The narrow leaf of a steel double door is a box, and this part closes it from the room side after insulation has been laid in.

- The front half is a tray 214 mm wide outside, in 1.52 mm sheet, with edges 45.5 mm deep. The finished leaf is 50 mm thick.
- It covers heights from 17 to 2,034.5 mm above the floor.
- Flush bolts sit in one edge of the tray. Their openings end 12 mm from the leaf's back and must stay free.
- A strip that covers the meeting gap is welded to its outside, and a rubber buffer stops the leaf against it at the top.
- It has to go in from behind despite the scatter of folded widths, and leave a joint that can be made tight.
- Damp air, painted surface. Yearly need: 800.

A flat sheet would have to be welded edge to edge on the tray. A shallow tray nested in the deep one locates itself and gives a lap, so I fold a 12 mm flange along each side. That is nearly eight sheet thicknesses, enough for the brake to grip, and it stops exactly at the bolt openings.

The tray's inside is 210.96 mm wide. I make this part 210.36 mm outside, which leaves 0.6 mm of play for the scatter of four bends. In assembly it is pushed against one side, and the seam on the other takes up the play.

The sheet is 1.52 mm galvanised DX51D, like its partner across the seam, so both edges melt alike. It is 2,017.5 mm long, laser cut and folded at 3 mm inside radius. It has no holes, and the seams and the strip are welded before powder coating.

The part in OpenSCAD (millimetres):

```openscad
// Side rear skin.

$fn = 96;

SKIN = 1.52;
BEND_R = 3;  // inside radius
HEIGHT = 2100;
CASING = 60;
GAP = 4;
LEAF_W = 902;
SIDE_W = 214;
LEAF_X = CASING + GAP;
SIDE_X = LEAF_X + LEAF_W + GAP;
OPEN_Z = HEIGHT - CASING;
SILL_H = 13;
LEAF_T = 50;
LAP = 12;
BOTTOM = SILL_H + GAP;
TOP = OPEN_Z - GAP - SKIN;
WELD_GAP = 0.3;
eps = 0.01;

x = SIDE_X;
w = SIDE_W;

// outer faces of the two returns
left = SKIN;
right = w - SKIN - 2 * WELD_GAP;

// rectangle from the origin, its two corners at +y rounded
module bent_outline(width, depth, r) {
    hull() {
        square([width, depth - r]);
        for (cx = [r, width - r])
            translate([cx, depth - r])
                circle(r = r);
    }
}

translate([x + left, LEAF_T - LAP, BOTTOM])
    linear_extrude(height = TOP - BOTTOM)
        difference() {
            bent_outline(right - left, LAP, BEND_R + SKIN);

            // inside
            translate([SKIN, -eps])
                bent_outline(right - left - 2 * SKIN, LAP - SKIN + eps, BEND_R);
        }
```
